The surgeon's fingers guide a drill slide by this handle, which must bear 150 N along its axis. It continues the lower end of the slide's rail, which is 10 mm thick, tapers to 10.5 mm wide and has an M5 thread 10 mm deep in its end. The drill bit runs parallel, 36 mm away, and its tip lies 106 mm beyond the rail's end; at least 60 mm must stay free between handle and tip. Gloves and a drape touch it. Five a year.

Gloves and drape call for a plain shape with nothing to catch on. The handle is a smooth round bar of 7075, turned to 10.5 mm so that it runs on from the tapered rail without a ledge at its sides. The rail's end is rectangular, though, and its four sharp corners stand √(5.25² + 5²) − 5.25 = 2.0 mm out from the round handle, where they can catch or cut a glove. The rail's designer is therefore asked to cut a 45° cone on that end about the thread's axis, 10.5 mm in diameter at the joint, with its edges broken: it takes the corners down to the handle, and the rail isn't to be made without it. A length of 32 mm gives room for two fingers and leaves 106 − 32 = 74 mm free to the bit's tip.

The free end is rounded by 2.5 mm. The end on the rail has only a 0.3 mm chamfer, to keep the joint tight. An M5 thread, 10 mm deep, takes a headless stud shared with the rail, so no screw head shows. At 150 N the stud sees about 11 MPa.

CAD program (build123d, mm):

```python
"""Feed handle. Z = 0 is the joint with the rail's end; Z runs from there to the free end, which points down the rail in use."""

from functools import cache
from build123d import *

LEAD = 0.3  # lead-in chamfer
THREAD_PITCH = {1.6: 0.35, 2: 0.4, 2.5: 0.45, 3: 0.5, 4: 0.7, 5: 0.8, 6: 1, 10: 1.5, 12: 1, 16: 1.5}
UP = (0, 0, 1)
HANDLE_OD = 10.5
HANDLE_LENGTH = 32
HANDLE_ROUND = 2.5


def revolved(corners, mode=Mode.ADD, plane=Plane.XY):
    """Revolves (radius, height) corners about the plane's normal."""
    with BuildSketch(Plane(plane.origin, x_dir=plane.x_dir, z_dir=-plane.y_dir)) as section:
        with BuildLine():
            Polyline(*corners, close=True)
        make_face()
    return revolve(section.sketch, Axis(plane.origin, plane.z_dir), mode=mode)


def chamfered(outside, inside=(), lead=LEAD):
    """The half section of a turned body. Steps are (diameter, from, to), cones add the diameter at their end; outer corners are chamfered."""
    def run(steps):
        return [p for d, a, b, *end in steps for p in (Vector(d / 2, a), Vector((end[0] if end else d) / 2, b))]
    line = run(outside) + run(inside or [(0, outside[0][1], outside[-1][2])])[::-1]
    line = [p for k, p in enumerate(line) if (p - line[k - 1]).length > 1e-6]
    corners = []
    for k, p in enumerate(line):
        before, after = p - line[k - 1], line[(k + 1) % len(line)] - p
        size = min(lead, 0.4 * before.length, 0.4 * after.length)
        if p.X > 0 and size > 0.15 and before.normalized().cross(after.normalized()).Z > 0.99:
            corners += [p - before.normalized() * size, p + after.normalized() * size]
        else:
            corners.append(p)
    return [(p.X, p.Y) for p in corners]


def turned(outside, inside=(), lead=LEAD):
    revolved(chamfered(outside, inside, lead))


def mouths(points, way):
    return Locations(*[Plane(p, z_dir=way).location for p in points])


def drilled(points, way, diameter, depth, mode=Mode.SUBTRACT):
    with mouths(points, way):
        Cylinder(diameter / 2, depth, align=(Align.CENTER, Align.CENTER, Align.MIN), mode=mode)


def tapped(points, way, size, depth, through=False):
    """Threads at the major diameter; a blind one has its core drilled on past the tap."""
    drilled(points, way, size, depth)
    if not through:
        drilled(points, way, size - THREAD_PITCH[size], depth + 2.5 * THREAD_PITCH[size])


@cache
def make_feed_handle():
    with BuildPart() as handle:
        turned([(HANDLE_OD, 0, HANDLE_LENGTH)], lead=0)
        fillet(handle.edges().sort_by(Axis.Z)[-1], HANDLE_ROUND)
        chamfer(handle.edges().sort_by(Axis.Z)[0], LEAD)
        tapped([(0, 0, 0)], UP, 5, 10)
    return handle.part


def point(frame, p=(0, 0, 0)):
    return [round(v, 4) for v in (frame * Pos(*p)).position]


def run(body, frame, *corners):
    return [(body, Vector(point(frame, corner))) for corner in corners]


result = make_feed_handle()
```
